This hollow pivot carries one side of a robot's tilting wrist, and a drive shaft spins inside it; lengths count outward from the wrist body's flat flank, which has a 44 mm bore into a grease-filled gear room and four M3 threads on a 52 mm circle. Around the pivot goes a 60 × 78 × 10 mm ball bearing from 4.5 to 14.5 mm, loaded radially with up to 1.6 kN; inside go two 10 × 22 × 6 mm bearings that start at -6.5 and 9.5 mm, pushed inward by a 1 mm high spring washer of 60 N under a separate cover plate, and a 10 × 18 × 4 mm lip seal toward the grease. A gear's shim ends at -13 mm and a pulley begins at 22 mm, the cover plate and its screw heads need 5 mm before the pulley, and 300 are made a year.

Everything here shares one axis: the wrist's bore, the outer bearing and the shaft's two bearings. A turned part keeps those diameters in line, and C45 gives a firm journal.

A 44 mm spigot, 12 mm long, centres it in the wrist and stops 1 mm short of the shim. A groove round the spigot takes an O-ring that closes the gear room. The 60 mm journal follows, then a 65 mm collar from 14.5 to 16.5 mm that holds the bearing's inner ring. The bearing goes on from the wrist's side.

The bore is 22 mm down to a shoulder at -6.5, which places the shaft. Beyond it an 18 mm seat takes the lip seal. The second bearing ends at 15.5, so the spring washer has its 1 mm below the outer face.

Four 3.4 mm holes run the whole length outside the spigot, so the cover plate's long M3 screws also hold the pivot.

The part in OpenSCAD (millimetres):

```openscad
// Trunnion. Carries the wrist's far side, and in its bore the J6 cross shaft with its seal.

$fn = 180;
eps = 0.01;

CLOSE_PLAY = 0.016;  // taken off the spigot, for a close sliding fit in the wrist's bore
TIGHT = 0.012;
LEAD_IN = 0.5;
GROOVE_WIDTH = 2;
GROOVE_DEPTH = 1.15;
CLEAR = 3.4;  // M3 clearance hole

WRIST_HALF = 36.5;
TRUNNION_SPIGOT = 44;
TRUNNION_HOLES = [52, 4, 45];  // pitch circle diameter, count, first angle

SHAFT_BEARINGS = [30, 46];
TRUNNION_NOSE = -12;
TRUNNION_SHOULDER = SHAFT_BEARINGS[0] - WRIST_HALF;
TRUNNION_GROOVE = -6;
TRUNNION_TOP = 16.5;

// A stretch of a turned outline with its ends chamfered; negative chamfers open a bore.
function pin(d, start, end, first = LEAD_IN, last = LEAD_IN) = concat(
    first != 0 ? [[d / 2 - first, start]] : [],
    [[d / 2, start + abs(first)], [d / 2, end - abs(last)]],
    last != 0 ? [[d / 2 - last, end]] : []
);

function reversed(points) = [for (i = [len(points) - 1 : -1 : 0]) points[i]];

TRUNNION_OUTSIDE = concat(
    pin(TRUNNION_SPIGOT - CLOSE_PLAY, TRUNNION_NOSE, 0, last = 0),
    pin(60 + TIGHT, 0, 14.5, last = 0),
    pin(65, 14.5, TRUNNION_TOP, 0, 0.3)
);
TRUNNION_INSIDE = concat(
    pin(18, TRUNNION_NOSE, -8, -LEAD_IN, 0),
    pin(15, -8, -7, 0, 0),
    pin(19, -7, TRUNNION_SHOULDER, 0, 0),
    pin(22, TRUNNION_SHOULDER, TRUNNION_TOP, 0, -LEAD_IN)
);

module turned() {
    rotate_extrude()
        difference() {
            polygon(concat(TRUNNION_OUTSIDE, reversed(TRUNNION_INSIDE)));
            translate([TRUNNION_SPIGOT / 2, TRUNNION_GROOVE])
                square([2 * GROOVE_DEPTH, GROOVE_WIDTH], center = true);
        }
}

module screws() {
    for (k = [0 : TRUNNION_HOLES[1] - 1])
        rotate([0, 0, TRUNNION_HOLES[2] + 360 * k / TRUNNION_HOLES[1]])
            translate([TRUNNION_HOLES[0] / 2, 0, -1])
                cylinder(d = CLEAR, h = TRUNNION_TOP + 1 + eps);
}

difference() {
    turned();
    screws();
}
```
